A multirotor's camera sits on a level 25 mm tube that hangs 64 mm below the tilt axis, and one of these at each end joins the tube to a 5.98 mm steel axle with an upward flat, 8 mm long and 2.5 mm from its centre. Sideways from the middle, the camera takes up 75 mm and the pivot bearings begin at 102 mm; the tube has a 2.6 mm hole underneath at each end. The driven side passes 4.4 N·m to the tube and also carries a 4 mm stop pin, 13 mm above the axis and pointing at the pivot, which takes 340 N if the drive stalls against it. A hard landing adds 35 N a side; 120 are needed yearly.

Axle and tube must stay parallel and neither may slip. I mill the part from 6061-T6 bar, 15 mm thick, with both bores in one set-up.

A single 3 mm slit joins the two bores. Two M3 screws below the axle pinch it, and two above the tube pinch that. The slit leaves two legs of 4.5 × 15 mm, 7.5 mm apart. At 4.4 N·m each carries 590 N, about 15 MPa where the screw holes cross it.

Screws also lock both by shape. A set screw from the top bears on the axle's flat, and an M2.5 screw from below enters the tube's hole. The ring round the tube is 30 mm across, with a 32 mm rib in the middle that gives the small screw 3.4 mm of thread. The two pinch screws above the tube sit 43 mm below the axle's centre, where their 5.7 mm heads clear the fillet between this rib and the stem by 0.4 mm. At 45 mm the heads would catch that fillet by about 0.2 mm and couldn't seat flat.

The stop pin's hole is 5 mm deep, and the set screw stands 1.5 mm off the middle to stay clear of it. Both sides get the hole, so one part serves left and right.

CAD program (build123d, mm):

```python
"""Hanger. One slit joins both bores; two screws across each end of it pinch the axle and the bar.

The tilt axis is Z, and up is Y; the origin lies on that axis, in the middle of the part's thickness.
"""

from build123d import *

TUBE_D = 25
TUBE_SEAT = TUBE_D + 0.1  # a metal seat lets the tube slide in until it is pinched
M3 = 3
M3_CLEAR = 3.2
M25 = 2.5
SLIP = 0.02
LEAD_IN = 0.3
AXLE_D = 6
HANGER_W = 15
BAR_DROP = 64
HANGER_STEM, HANGER_SLIT, HANGER_TOP, HANGER_RING_D, HANGER_SCREWS = 12, 3, 17, 30, [(x, z) for z in (-7, -43) for x in (-4, 4)]  # the lower heads clear the rib's fillet
HANGER_RIB_D, HANGER_RIB_W, HANGER_SET = 32, 5, -1.5  # the rib carries the screw that clocks the bar; the set screw stands off the middle
STOP_R = 13
STOP_PIN = (4, 12)
STOP_PIN_DEPTH = 5


def mouths(part, diameter):
    """The round edges of a bore or shaft of that size."""
    return part.edges().filter_by(GeomType.CIRCLE).filter_by(lambda e: abs(2 * e.radius - diameter) < 1e-3)


def hanger_face(ring=HANGER_RING_D):
    with BuildSketch() as face:
        with Locations((0, HANGER_TOP)):
            Rectangle(HANGER_STEM, BAR_DROP + HANGER_TOP, align=(Align.CENTER, Align.MAX))
        with Locations((0, -BAR_DROP)):
            Circle(ring / 2)
        fillet(face.vertices().group_by(Axis.Y)[-2], 5.5)
        fillet(face.vertices().group_by(Axis.Y)[-1], 3.5)
    return face.sketch


with BuildPart() as part:
    extrude(hanger_face(), amount=HANGER_W / 2, both=True)
    extrude(hanger_face(HANGER_RIB_D), amount=HANGER_RIB_W / 2, both=True)
    Hole(AXLE_D / 2)
    with Locations((0, -BAR_DROP)):
        Hole(TUBE_SEAT / 2)
    chamfer(mouths(part, AXLE_D) + mouths(part, TUBE_SEAT), LEAD_IN)
    with Locations((0, STOP_R, HANGER_W / 2)):
        CounterBoreHole((STOP_PIN[0] - 0.2) / 2, (STOP_PIN[0] - SLIP) / 2, STOP_PIN_DEPTH, STOP_PIN_DEPTH + 0.5)
    with Locations((0, -BAR_DROP / 2)):
        Box(HANGER_SLIT, BAR_DROP, HANGER_W, mode=Mode.SUBTRACT)
    for side, diameter in ((-1, M3_CLEAR), (1, M3)):
        with BuildSketch(Plane.YZ):
            with Locations(*[(y, z) for z, y in HANGER_SCREWS]):
                Circle(diameter / 2)
        extrude(amount=side * HANGER_STEM, mode=Mode.SUBTRACT)
    with BuildSketch(Plane.XZ):
        with Locations((0, HANGER_SET)):
            Circle(M3 / 2)
    extrude(amount=-HANGER_TOP, mode=Mode.SUBTRACT)
    with BuildSketch(Plane.XZ.offset(BAR_DROP)):
        Circle(M25 / 2)
    extrude(amount=HANGER_RIB_D, mode=Mode.SUBTRACT)

result = part.part
```
